A sliding bar turns the screw of a bench vise. It passes through a 12.3 mm cross hole in a screw head 30 mm in diameter, and a knob 10 mm long with a 6 mm bore and a 9 mm countersink closes each end for good. With the bar slid fully out, a hand pushes with 200 N about 210 mm from the screw's axis, and the bar must take no set. If someone leans on it or adds a pipe, it must fold before the torque reaches 115 Nm, where the vise's slide starts to yield. Hands are often damp. 5,000 a year.

This bar is both lever and overload guard, so its diameter has a floor and a ceiling. Bending peaks at the edge of the screw head, 195 mm from the hand. In 12 mm S275, 200 N gives 39 Nm and 230 MPa, below the 275 MPa minimum yield. A 13 mm bar could last to about 138 Nm and let the slide yield first. So could 12 mm bar in S355, since 355 MPa is only its minimum: bar that yields at 400 MPa, which is common, holds to about 124 Nm, 9 Nm over the limit. The S275 bar is therefore ordered with a yield of at most 350 MPa: it folds fully by about 109 Nm of screw torque, just under the limit, and still takes the hand's 230 MPa without a set. That margin is thin, so it has to be tested.

Between the knobs the bar is 226 mm long, which puts the hand at 210 mm when it is slid out.

Each end is turned down to a 5.9 mm spigot that passes through the knob and is riveted into its countersink. Plain structural steel spreads there without splitting, as leaded steel might. Between its ends the bright bar, normalised after drawing so that it is not too strong, needs no turning, and zinc plating keeps off rust.

CAD program (CadQuery, mm):

```python
"""Handle. Both ends are riveted into the knobs' countersinks."""

import cadquery as cq

HANDLE_D = 12  # S275 with a yield of at most 350 MPa, to fold before the slide yields
HANDLE_L = 226
KNOB_H = 10
RIVET_D = 5.9
RIVET_HEAD = 9

end, sink = HANDLE_L / 2 + KNOB_H, (RIVET_HEAD - RIVET_D) / 2
handle = (
    cq.Workplane("XZ")
    .polyline([
        (0, 0), (HANDLE_D / 2, 0), (HANDLE_D / 2, HANDLE_L / 2 - 0.5), (HANDLE_D / 2 - 0.5, HANDLE_L / 2),
        (RIVET_D / 2, HANDLE_L / 2), (RIVET_D / 2, end - sink), (RIVET_HEAD / 2, end), (0, end),
    ])
    .close()
    .revolve(360, (0, 0, 0), (0, 1, 0))
    .mirror("XY", union=True)
)

result = handle
```
